The floor closes a triangular combat robot from below and carries its electronics. Datum: under the axle's middle; x forward, y left, mm.

- Frame: rear bar from x = −87; slanted sides from (78, ±220) at 39° to the nose at x = 305. Drive mounts start at |y| = 86, behind x = 63.
- Frame fixings: M3 (−80, ±30), (266.6, ±55.7); M4 (72, ±110), (119, ±175.2).
- Socket M4 (256.5, 35.5), (205.5, −13.5). Radio box M3 (123, ±34), (148, −34). Skid M4 (283, 0).
- Controllers, 58 × 70, centred at (112, 113) and (112, −93); 5.5 mm screw heads protrude below at ±22.5, ±28.5. Ties 4.8 wide at y = 117 and −97.
- Radio box 72 long about x = 128; tie 7.6 wide at y = −4.5.
- The nose clears the ground by 8 mm. Live leads lie on the floor.
- One a year.

Leads and circuit cases lie on this sheet inside a steel frame, so it should insulate. ABS, 4 mm thick, does that and weighs about 0.38 kg.

The outline follows the frame. Behind the cross member it is 168 mm wide, which leaves 2 mm to each drive mount. Ahead it widens to 392 mm, then follows the slanted sides, 3 mm proud of them. Corners are rounded at 4 mm.

With 8 mm of ground clearance no head may hang below. The frame, socket and box holes are countersunk from underneath, 9 mm across for M4 and 6.8 for M3. The skid's hole is plain, 4.5 mm.

Eight 6 mm holes swallow the controllers' screw heads, so the cases sit flat. Slots 4 mm wide, right beside each case and the box, let the ties pull straight down.

Outline, slots and large holes are milled, with a 2 mm cutter for the slots' 1 mm corners. ABS must not be laser-cut: it melts and gives off poisonous fumes, hydrogen cyanide among them. The countersunk holes are drilled.

The part in CadQuery (millimetres):

```python
"""Floor."""

from math import cos, radians, sin, tan
import cadquery as cq

WIDTH = 440
TUBE = 15
FLAT = 3
BAR_W = 30
REAR_BOTTOM = -57
SHOULDER, NOSE = 78, 305
SLANT = 39
M3 = 3
M4 = 4
CLEAR = {M3: 3.4, M4: 4.5}
SINK = {M3: 6.8, M4: 9}
FLOOR_T, FLOOR_REAR_HALF, FLOOR_CORNER = 4, 84, 196
RAIL_GAUGE, SLANT_BOLT = 9, 60  # from the heel of an angle, and along the slant
NOSE_SCREW, CROSS_BOLT_Y, REAR_SCREW_Y, REAR_GAUGE = 250, 110, 30, 7
SLOT_W = 4  # for the ties
SKID_D = 44
SKID_X = NOSE - SKID_D / 2
ESC_X, ESC_LEFT_Y, ESC_RIGHT_Y = 112, 113, -93
ESC_W = 58
ESC_SCREW = (22.5, 28.5)
HEAD_HOLE = 6
ESC_TIE_Y = 4
BOX_X = 128
BOX_L = 72
BOX_POSTS = [(-5, 34), (-5, -34), (20, -34)]
RX_TIE_Y = -4.5
SOCKET_X = 231
SOCKET_Y = 11
SOCKET_BOLT = (25.5, 24.5)
SIDES = (1, -1)


def on_slant(along, inward, side):
    """Plan position of a point of the left (1) or right (-1) slant."""
    a = radians(SLANT)
    return (SHOULDER + along * cos(a) - inward * sin(a), side * (WIDTH / 2 - along * sin(a) - inward * cos(a)))


def corners(x, y):
    return [(i * x, k * y) for i in SIDES for k in SIDES]


FRAME_SCREWS = [p for s in SIDES for p in ((REAR_BOTTOM - BAR_W + REAR_GAUGE, s * REAR_SCREW_Y), on_slant(NOSE_SCREW, RAIL_GAUGE, s))]
FRAME_BOLTS = [p for s in SIDES for p in ((SHOULDER - TUBE + RAIL_GAUGE, s * CROSS_BOLT_Y), on_slant(SLANT_BOLT, RAIL_GAUGE, s))]
SOCKET_HOLES = [(s * SOCKET_BOLT[0], s * SOCKET_BOLT[1]) for s in SIDES]
SOCKET_BOLTS = [(SOCKET_X + x, SOCKET_Y + y) for x, y in SOCKET_HOLES]
BOX_BOLTS = [(BOX_X + x, y) for x, y in BOX_POSTS]
FLOOR_HOLES = {M4: FRAME_BOLTS + SOCKET_BOLTS, M3: FRAME_SCREWS + BOX_BOLTS}
ESC_Y = {1: ESC_LEFT_Y, -1: ESC_RIGHT_Y}
HEAD_HOLES = [(ESC_X + x, middle + y) for middle in ESC_Y.values() for x, y in corners(*ESC_SCREW)]
FLOOR_SLOTS = [  # x, y, size in x, size in y
    *[(ESC_X + s * (ESC_W + SLOT_W) / 2, y + side * ESC_TIE_Y, SLOT_W, 8) for side, y in ESC_Y.items() for s in SIDES],
    *[(BOX_X + s * (BOX_L + SLOT_W) / 2, RX_TIE_Y, SLOT_W, 10) for s in SIDES]]


def floor_outline():
    """It is cut away round the drives."""
    proud = FLAT / cos(radians(SLANT))
    left = [(REAR_BOTTOM - BAR_W, FLOOR_REAR_HALF), (SHOULDER - TUBE, FLOOR_REAR_HALF), (SHOULDER - TUBE, FLOOR_CORNER),
            (SHOULDER + (WIDTH / 2 + proud - FLOOR_CORNER) / tan(radians(SLANT)), FLOOR_CORNER),
            (NOSE, WIDTH / 2 + proud - (NOSE - SHOULDER) * tan(radians(SLANT)))]
    points = [(x, -y) for x, y in left] + left[::-1]
    return cq.Sketch().polygon(points + points[:1]).vertices().fillet(FLOOR_T)


floor = cq.Workplane("XY").placeSketch(floor_outline()).extrude(FLOOR_T)
for x, y, w, h in FLOOR_SLOTS:
    slot = cq.Workplane("XY").box(w, h, FLOOR_T, centered=(True, True, False)).edges("|Z").fillet(1)
    floor = floor.cut(slot.translate((x, y, 0)))
floor = floor.pushPoints(HEAD_HOLES).circle(HEAD_HOLE / 2).cutBlind(FLOOR_T)
floor = floor.pushPoints([(SKID_X, 0)]).circle(CLEAR[M4] / 2).cutBlind(FLOOR_T)

# countersunk from below, where the workplane's y points to the right
for size, places in FLOOR_HOLES.items():
    floor = (
        floor.copyWorkplane(cq.Workplane(cq.Plane((0, 0, 0), (1, 0, 0), (0, 0, -1))))
        .pushPoints([(x, -y) for x, y in places])
        .cskHole(CLEAR[size], SINK[size], 90)
    )

result = floor
```
